One straight arm goes through each wing of an aircraft and carries a motor pod at either end. Measure from its middle.

The pods' centres lie 180 mm out. Each is 41 mm across, with a 16 mm cross bore, and is fixed by M3 screws square to the arm and to the thrust. A pod with its motor weighs 0.15 kg, and pushes square to the arm with 22 N. It must slide off while its leads stay in place.

A rib's 16.2 mm bore holds it from 22 mm toward the back to 7 toward the belly; a 3 mm dowel enters from outboard. Three motor leads for each pod, 2.1 mm thick and side by side, come in from the inboard side and run out inside the arm. In the pod they leave it the way the thrust points, and plug into the motor's own three, which cross back through the arm's end.

In hover the rotors turn at 107 to 125 Hz, and the arm mustn't ring there. Outdoors; 120 arms a year.

Resonance sets the wall. I take 16 mm tube in aluminium 6061-T6. On a rigid wing, 0.8 mm of wall makes the 158 mm back arm ring at 99 Hz and the 173 mm belly arm at 86 Hz, below the rotors' band. With 1.5 mm the belly arm would ring at 111 Hz, inside it. But 99 Hz is only 7% under 107 Hz, where the back arm would still magnify a rotor's imbalance about six times. A real wing gives and so lowers the 99 Hz; by how much is open. Tap a pod on a finished wing and measure: if the back arm rings above 90 Hz, the wall must go down to 0.6 mm, which gives 87 Hz on a rigid wing. Strength is no issue: 22 N × 173 mm gives 28 MPa.

The tube is sawn to 401 mm, flush with the pods' outer sides. Its ends are turned to 15.9 mm over 42 mm, so that the pods slide on.

The leads enter by a slot of 30 × 8 mm in the middle, on the inboard side, where thrust hardly stresses the tube. Each end is forked by a slot 8 mm wide and 33 mm long, so a pod slides off past its leads. Cross holes take the pod screws and the dowel. Black anodising protects it.

The part in CadQuery (millimetres):

```python
"""Pylon."""

import cadquery as cq

PYLON_D = 16
POD_OFFSET = 180
PYLON_WALL = 0.8  # on a rigid wing the arms then ring at 99 and 86 Hz, under the rotors' 107 to 125 Hz in hover
PYLON_SLOT, PYLON_ENTRY = (8, 33), 30  # ways for the motor leads
PYLON_END = (15.9, 42)
PYLON_PIN_HOLE = 3.1
BOLT_HOLE = 3.2
BREAK = 0.4
POD_D = 41

PYLON_HALF = POD_OFFSET + POD_D / 2

bore, end, shoulder = PYLON_D / 2 - PYLON_WALL, PYLON_END[0] / 2, PYLON_HALF - PYLON_END[1]
profile = [
    (PYLON_D / 2, shoulder),
    (end, shoulder),
    (end, PYLON_HALF - BREAK),
    (end - BREAK, PYLON_HALF),
    (bore, PYLON_HALF),
]
pylon = (
    cq.Workplane("XY")
    .polyline(profile + [(x, -y) for x, y in reversed(profile)])
    .close()
    .revolve(360, (0, 0), (0, 1))
)

entry = cq.Workplane("YZ").slot2D(PYLON_ENTRY, PYLON_SLOT[0]).extrude(-PYLON_D)
pin_hole = cq.Workplane("YZ").circle(PYLON_PIN_HOLE / 2).extrude(PYLON_D)
forks = (  # forked, so that a pod slides on and off past both leads
    cq.Workplane("XY")
    .pushPoints([(0, -PYLON_HALF), (0, PYLON_HALF)])
    .slot2D(2 * PYLON_SLOT[1], PYLON_SLOT[0], 90)
    .extrude(PYLON_D, both=True)
)
bolt_holes = (
    cq.Workplane("YZ")
    .pushPoints([(-POD_OFFSET, 0), (POD_OFFSET, 0)])
    .circle(BOLT_HOLE / 2)
    .extrude(PYLON_D, both=True)
)

result = pylon.cut(entry).cut(pin_hole).cut(forks).cut(bolt_holes)
```
